One support in a sealed servo carries gears above, motor and potentiometer below. Datum, in mm: case centre, y lengthwise, z = 0 at the first bush's flange seat.

- Case room 17.6 x 38.1, ledge at z -3, joint at 0.8. The part also centres the cover's equal room and backs the joint's sealing ring.
- Case screws, 1.8: x ±7.25, y ±17.5. The cover's bosses for them end at z 2.2.
- Bushes 3.5 x 2.2 long: y 1, z 0 and y 10, z 5. A bell of 6.5 bore turns round the second.
- Bearing, bore 6, height 2.5: y -10, z 1.7, 310 N sideways.
- Motor face, y 9.85, z -3: nose 6 x 1.4, M1.6 screws at x ±5, pinion 3.45 across up to z 1.5.
- Potentiometer, y -10, z -3: 11 square, 5 high, collar 5 x 1.4, shaft 3, three lugs out to x 7.4 below z -6.2. It mustn't turn.
- First gear, y 1: 15.4 across, z 0.3 to 1.3, meets the motor pinion.
- 100,000 a year.

So many interfaces in one piece call for a moulding; PA6-GF30 is stiff enough for the bearing's boss. At 310 N the 6 mm journal sees about 20 MPa at its root, and its foot an estimated 54, still to be tested. The boss stands on a beam 5 wide and 1.3 high, with two long ribs below the 1.2 mm floor.

The second bush stands right over the motor pinion. A tower, 6 mm at its foot, therefore bridges the pinion like a hood, open toward the first gear, which slides in from the side through a notch in the rim.

The outside is 0.05 mm clear a side. Twelve crush ribs, 0.04 proud of the room, take up that play and run on into the cover. The rim stays closed at the joint to back the sealing ring.

Two hooks hold the potentiometer, and four crush ribs stop it turning. Windows above the barbs let the mould open without side cores.

CAD program (build123d, mm):

```python
"""Gear deck."""

from collections import namedtuple
from math import degrees, radians, tan
from build123d import *

WIDTH = 20
LENGTH = 40.5
WALL = 1.2
ROOM_W, ROOM_L, ROOM_R = WIDTH - 2 * WALL, LENGTH - 2 * WALL, 1.1
LEAD_IN = 0.3
EDGE_BREAK = 0.2
INSIDE_R = 0.3
TAPER = 0.1
SCREW_PITCH = (14.5, 35)
SCREWS = [(sx * SCREW_PITCH[0] / 2, sy * SCREW_PITCH[1] / 2) for sy in (-1, 1) for sx in (-1, 1)]
Teeth = namedtuple("Teeth", "module count shift backlash topped", defaults=[0])
TOPPED = 0.15  # modules off the pinions' tips, which leaves lands of half a module; the contact ratios are 1.35
MOTOR_PINION, WHEEL_1 = Teeth(0.3, 9, 0.4, 0.02, TOPPED), Teeth(0.3, 50, -0.4, 0.04)  # module 0.3, the finest hob
PINION_2, WHEEL_3 = Teeth(0.4, 10, 0.4, 0.015, TOPPED), Teeth(0.4, 35, -0.4, 0.025)
PINION_3, OUTPUT_WHEEL = Teeth(0.5, 11, 0.45, 0.015, TOPPED), Teeth(0.5, 33, -0.45, 0.01)


def pitch_r(teeth):
    return teeth.module * teeth.count / 2


def tip_r(teeth):
    return pitch_r(teeth) + teeth.module * (1 + teeth.shift - teeth.topped)


OUTPUT_Y = -10
CENTRE_Y = OUTPUT_Y + pitch_r(OUTPUT_WHEEL) + pitch_r(PINION_3)
OUTER_Y = CENTRE_Y + pitch_r(WHEEL_3) + pitch_r(PINION_2)
MOTOR_Y = CENTRE_Y + pitch_r(WHEEL_1) + pitch_r(MOTOR_PINION)
BUSH_D = 3.5
BUSH_L = 2.2
FLANGE_H = 0.3
BUSH_BOSS_D = 5.6
GEAR_GAP = 0.4
TIP_GAP = 0.25
WHEEL_1_H = 1
STUB_2_L = 1.7
BELL_H = 5.3
DECK_SINK = 0.8  # the deck's floor below the joint with the top cover
GEAR_1_Z = FLANGE_H
GEAR_2_Z = GEAR_1_Z + WHEEL_1_H + GEAR_GAP
PINION_2_Z = GEAR_2_Z + BELL_H - STUB_2_L
TOWER_H = PINION_2_Z - FLANGE_H
OUTPUT_Z = GEAR_2_Z
BEARING_BORE = 6
BEARING_H = 2.5
RELIEF_H = 0.2
NECK_D = 7
ROOM_DRAFT = 0.5
DECK_T, DECK_DEPTH, RIM_H, RIM_WALL = 1.2, 3, 1.4, 0.8  # the rim reaches RIM_H less RIM_GAP into the top cover
DECK_PLAY, DECK_SCREW_HOLE = 0.05, 1.9  # up to the joint its rim is closed all round, as the inner wall of the sealing ring's groove
DECK_W, DECK_L = ROOM_W - 2 * DECK_PLAY, ROOM_L - 2 * DECK_PLAY
CRUSH, CRUSH_RIB_R = 0.04, 0.5  # a side: crush ribs hold the deck in case and top cover, and the potentiometer in the deck
CORNER_RIB_X, CORNER_RIB_Y = 5.6, 15.8
RIM_GAP, PIP_D, PIP_TIP_D, PIP_INSET = 0.15, 0.7, 0.3, 1  # the joint closes first; the cover's bosses crush a pip at each corner
DECK_RIB_W, DECK_RIB_H, SEAT_WALL = 1, 1.3, 1
BEAM_W, LONG_RIB_PITCH = 5, 7  # the boss of the lower bearing stands on a beam across the deck, and on two long ribs that pass the hooks
NOSE_PLAY, POT_PLAY, LATCH_PLAY = 0.025, 0.1, 0.15  # a side
TOWER_D, TOWER_DRAFT, HOOD_BORE, HOOD_H = 6, 2, 3.9, 2
HOOK_W, HOOK_T, HOOK_BARB, HOOK_NOSE, HOOK_WINDOW = 4, 0.9, 0.45, 1.2, 1.1
KEY_W, KEY_DEPTH, KEY_RIB_PITCH, POT_SHAFT_HOLE = 9, 5.5, 7.4, 3.3
MOTOR_BOSS_D, MOTOR_SCREW_HOLE, MOTOR_SINK_DEPTH = 4.8, 1.8, 0.6
NOSE_D = 6
NOSE_H = 1.4
FACE_HOLES = [(-5, 0), (5, 0)]
MOTOR_SCREWS = [(x, MOTOR_Y + y) for x, y in FACE_HOLES]
POT_W = 11
POT_H = 5
COLLAR_D = 5
COLLAR_H = 1.4
SCREW_HOLE = 2
SINK_D = 3.4
ON_BASE = (Align.CENTER, Align.CENTER, Align.MIN)
HANGING = (Align.CENTER, Align.CENTER, Align.MAX)


def corner_pads(radius, places=SCREWS):
    """Screw bosses that run out into the corners of the case."""
    with BuildSketch() as pads:
        for x, y in places:
            with Locations((x + (WIDTH / 4 - radius) * (1 if x > 0 else -1), y + (WIDTH / 4 - radius) * (1 if y > 0 else -1))):
                RectangleRounded(WIDTH / 2, WIDTH / 2, radius)
    return pads.sketch


def is_sharp(edge, faces):
    first, second = (face.normal_at(edge.center()) for face in faces if edge in face.edges())
    return first.dot(second) < 0.99


def tower(height):
    """The outside of the tower over the motor pinion, up to height."""
    with BuildPart() as cone:
        with Locations((0, OUTER_Y)):
            Cone(TOWER_D / 2, TOWER_D / 2 - height * tan(radians(TOWER_DRAFT)), height, align=ON_BASE)
            Cylinder(TOWER_D / 2, DECK_DEPTH, align=HANGING)
    return cone.part


def hook_windows():
    """The room above each barb, open to the top of the deck."""
    depth = DECK_DEPTH + POT_H + LATCH_PLAY
    with BuildPart() as windows:
        for side in (-1, 1):
            with BuildSketch():
                with Locations((0, OUTPUT_Y + side * (POT_W / 2 + POT_PLAY - HOOK_WINDOW / 2))):
                    Rectangle(HOOK_W + 4 * TAPER, HOOK_WINDOW + 2 * TAPER)
            extrude(amount=-depth, taper=degrees(TAPER / depth))
    return windows.part


def crush_rib(low, high):
    """A round rib along z with a lead-in at each end; all but its crest lies within a wall."""
    with BuildPart() as rib:
        with Locations((0, 0, low)):
            Cylinder(CRUSH_RIB_R, high - low, align=ON_BASE)
        chamfer(rib.edges().filter_by(GeomType.CIRCLE), LEAD_IN)
    return rib.part


pot_face, rim_top = POT_W / 2 + POT_PLAY, DECK_SINK + RIM_H - RIM_GAP
rib_inset = CRUSH_RIB_R - CRUSH
gear_1_way = 2 * (tip_r(WHEEL_1) + TIP_GAP)  # gear 1 slides in from +x, through a notch in the rim above the joint
outer_rib, key_rib = crush_rib(-DECK_DEPTH, rim_top), crush_rib(-KEY_DEPTH, 0)
with BuildPart() as deck:
    with BuildSketch(Plane.XY.offset(-DECK_DEPTH)):
        RectangleRounded(DECK_W, DECK_L, ROOM_R - DECK_PLAY)
    extrude(amount=DECK_DEPTH + rim_top)
    chamfer(deck.edges().group_by(Axis.Z)[0] + deck.edges().group_by(Axis.Z)[-1], EDGE_BREAK)
    # crush ribs, backed by the corner bosses and the cross ribs, run from the case up into the top cover
    with Locations(*[(side * (ROOM_W / 2 - rib_inset), y) for side in (-1, 1) for y in (-CORNER_RIB_Y, OUTPUT_Y, MOTOR_Y, CORNER_RIB_Y)]):
        add(outer_rib)
    with GridLocations(2 * CORNER_RIB_X, ROOM_L - 2 * rib_inset, 2, 2):
        add(outer_rib)
    with BuildSketch() as well:
        Rectangle(DECK_W - 2 * RIM_WALL, DECK_L - 2 * RIM_WALL)
        add(corner_pads(SCREW_HOLE / 2 + SEAT_WALL), mode=Mode.SUBTRACT)
    extrude(amount=rim_top, mode=Mode.SUBTRACT)
    with Locations((0, CENTRE_Y, DECK_SINK)):
        Box(WIDTH, gear_1_way, RIM_H, align=(Align.MIN, Align.CENTER, Align.MIN), mode=Mode.SUBTRACT)
    with Locations((0, 0, rim_top)), GridLocations(*(pitch - 2 * PIP_INSET for pitch in SCREW_PITCH), 2, 2):
        Cone(PIP_D / 2, PIP_TIP_D / 2, RIM_GAP + CRUSH, align=ON_BASE)
    # underneath: rings for the potentiometer's collar and the motor's nose, bosses for the lower bush and the motor's screws, and ribs
    with BuildPart(mode=Mode.SUBTRACT) as pockets:
        with BuildSketch(Plane.XY.offset(-DECK_DEPTH)):
            add(well.sketch)
            for y, d in ((OUTPUT_Y, COLLAR_D + 2 * SEAT_WALL), (CENTRE_Y, BUSH_BOSS_D), (MOTOR_Y, NOSE_D + 2 * SEAT_WALL)):
                with Locations((0, y)):
                    Circle(d / 2, mode=Mode.SUBTRACT)
                    Rectangle(WIDTH, DECK_RIB_W, mode=Mode.SUBTRACT)
            with Locations(*MOTOR_SCREWS):
                Circle(MOTOR_BOSS_D / 2, mode=Mode.SUBTRACT)
            with Locations((0, CENTRE_Y)):
                Rectangle(DECK_RIB_W, LENGTH / 2, align=(Align.CENTER, Align.MIN), mode=Mode.SUBTRACT)
                # the long ribs run from the boss of the lower bush, along the collar's ring, to the rim at the -y end
                Rectangle(LONG_RIB_PITCH, 2 * DECK_RIB_W, align=(Align.CENTER, Align.MAX), mode=Mode.SUBTRACT)
                with GridLocations(LONG_RIB_PITCH, 0, 2, 1):
                    Rectangle(DECK_RIB_W, LENGTH, align=(Align.CENTER, Align.MAX), mode=Mode.SUBTRACT)
        extrude(amount=DECK_DEPTH - DECK_T)
        fillet([edge for edge in pockets.edges() - pockets.edges().group_by(Axis.Z)[0] if is_sharp(edge, pockets.faces())], INSIDE_R)
    # two hooks hold the potentiometer up, and four crush ribs on two key walls keep it from turning
    catch = -DECK_DEPTH - POT_H - LATCH_PLAY
    tip = catch - HOOK_NOSE
    for side in (-1, 1):
        with BuildSketch(Plane.YZ):
            hook = [(pot_face, -DECK_T), (pot_face, catch), (pot_face - HOOK_BARB, catch), (pot_face - HOOK_BARB, catch - EDGE_BREAK),
                    (pot_face + EDGE_BREAK, tip), (pot_face + HOOK_T, tip), (pot_face + HOOK_T + EDGE_BREAK, -DECK_T)]
            Polygon(*[(OUTPUT_Y + side * y, z) for y, z in hook[::side]], align=None)
        with BuildPart(mode=Mode.PRIVATE) as blade:
            with BuildSketch(Plane.XY.offset(-DECK_T)):
                Rectangle(HOOK_W, LENGTH)
            extrude(amount=tip, taper=ROOM_DRAFT)
        add(extrude(amount=HOOK_W, both=True, mode=Mode.PRIVATE) & blade.part)
    add(hook_windows(), mode=Mode.SUBTRACT)
    with BuildSketch(Plane.XY.offset(-DECK_T)):
        with Locations((0, OUTPUT_Y)), GridLocations(2 * pot_face + SEAT_WALL, 0, 2, 1):
            Rectangle(SEAT_WALL, KEY_W)
    extrude(amount=DECK_T - KEY_DEPTH, taper=ROOM_DRAFT)
    with Locations((0, OUTPUT_Y)), GridLocations(POT_W + 2 * rib_inset, KEY_RIB_PITCH, 2, 2):
        add(key_rib)
    # on top: the beam and the boss of the lower bearing, its shoulder cut back for gear 1
    with BuildSketch():
        with Locations((0, OUTPUT_Y)):
            Rectangle(DECK_W - 2 * RIM_WALL, BEAM_W)
    extrude(amount=DECK_RIB_H)
    with BuildSketch():
        with Locations((0, OUTPUT_Y)):
            Circle(NECK_D / 2)
        with Locations((0, CENTRE_Y)):
            Rectangle(WIDTH, gear_1_way, mode=Mode.SUBTRACT)
    extrude(amount=OUTPUT_Z)
    with Locations((0, OUTPUT_Y, OUTPUT_Z)):
        Cylinder(BEARING_BORE / 2, BEARING_H - RELIEF_H, align=ON_BASE)
    chamfer(deck.edges().group_by(Axis.Z)[-1], LEAD_IN)
    # the tower bridges the motor pinion like a hood, is open toward gear 1, and carries the second bush
    add(tower(TOWER_H))
    with BuildPart(mode=Mode.SUBTRACT):
        add(tower(HOOD_H))
        with Locations((0, CENTRE_Y)):
            Box(WIDTH, gear_1_way, LENGTH, mode=Mode.INTERSECT)
        with Locations((0, MOTOR_Y, -DECK_DEPTH)):
            Cone(HOOD_BORE / 2 + TAPER, HOOD_BORE / 2, DECK_DEPTH + HOOD_H, align=ON_BASE)
    for y, radius, h in ((OUTPUT_Y, COLLAR_D / 2 + POT_PLAY, COLLAR_H), (MOTOR_Y, NOSE_D / 2 + NOSE_PLAY, NOSE_H)):
        with Locations((0, y, -DECK_DEPTH)):
            Cylinder(radius, h + LATCH_PLAY, align=ON_BASE, mode=Mode.SUBTRACT)
            Cone(radius + EDGE_BREAK, radius, EDGE_BREAK, align=ON_BASE, mode=Mode.SUBTRACT)
    with Locations((0, OUTPUT_Y, -DECK_DEPTH)):
        Cone(POT_SHAFT_HOLE / 2 + TAPER, POT_SHAFT_HOLE / 2, DECK_DEPTH + OUTPUT_Z + BEARING_H, align=ON_BASE, mode=Mode.SUBTRACT)
    with Locations((0, CENTRE_Y, 0), (0, OUTER_Y, TOWER_H)):
        Cylinder(BUSH_D / 2, BUSH_L, align=HANGING, mode=Mode.SUBTRACT)
        Cone(BUSH_D / 2, BUSH_D / 2 + EDGE_BREAK, EDGE_BREAK, align=HANGING, mode=Mode.SUBTRACT)
    # the screws pass open notches below the floor, and closed eyes from there up, which hold the sealing ring out in its corners
    with BuildSketch():
        add(corner_pads(DECK_SCREW_HOLE / 2))
    extrude(amount=-DECK_DEPTH, mode=Mode.SUBTRACT)
    with Locations(*SCREWS):
        Cylinder(DECK_SCREW_HOLE / 2, rim_top, align=ON_BASE, mode=Mode.SUBTRACT)
    with Locations(*MOTOR_SCREWS):
        Cylinder(MOTOR_SCREW_HOLE / 2, DECK_DEPTH, align=HANGING, mode=Mode.SUBTRACT)
        Cylinder(SINK_D / 2, MOTOR_SINK_DEPTH, align=HANGING, mode=Mode.SUBTRACT)

result = deck.part
```
